A conveyor belt is tensioned by sliding its idle roller, and this part carries one of that roller's bearings in a slot 58.2 mm wide in a 10 mm side plate, over 20 mm of travel. The bearing is 47 mm across and 9 mm wide, with a snap ring 49.8 mm across that has to rest level with the plate's outer face; a jack screw, M6, pushes along the slot at half the plate's thickness with up to 1.3 kN. Outdoors, 120 a year.

A round bush slides in a straight-sided slot without having to be clocked, so the whole part is turned from 6061-T6 tube.

Its body is 58 mm across, 0.2 mm under the slot, and 10 mm long like the plate is thick. The 47 mm bore is a light press fit for the bearing and leaves a 5.5 mm wall. The jack screw bears straight on the outside of that wall, and the bearing backs it from inside.

Outside the plate stands a flange 86 mm across and 3 mm thick. It overlaps the slot by 14 mm on each side, so the bush can't go through and doesn't tip as it slides. A recess of 51.8 mm in the flange lets the snap ring down onto the shoulder, level with the plate's face, which fixes the bearing along the axle.

The model, in CadQuery:

```python
"""Take-up bush."""

import cadquery as cq

SIDE_H = 86
SIDE_T = 10
ROLLER_BEARING, SNAP_RING = (30, 47, 9), (49.8, 1.7, 0.85)  # 61906 NR; its ring to ISO 464: diameter, distance from the face, thickness
TAKE_UP_D = 58
TIGHT = 0.006


def make_take_up_bush():
    r, seat, flange, recess = TAKE_UP_D / 2, ROLLER_BEARING[1] / 2 - TIGHT, SIDE_H / 2, SNAP_RING[0] / 2 + 1
    return (
        cq.Workplane("XZ")
        .polyline([
            (seat, 0), (r - 0.5, 0), (r, 0.5), (r, SIDE_T),
            (flange, SIDE_T), (flange, SIDE_T + 2.5), (flange - 0.5, SIDE_T + 3),
            (recess, SIDE_T + 3), (recess, SIDE_T),
            (seat + 0.3, SIDE_T), (seat, SIDE_T - 0.3),
        ])
        .close()
        .revolve(360, (0, 0), (0, 1))
    )


result = make_take_up_bush()
```
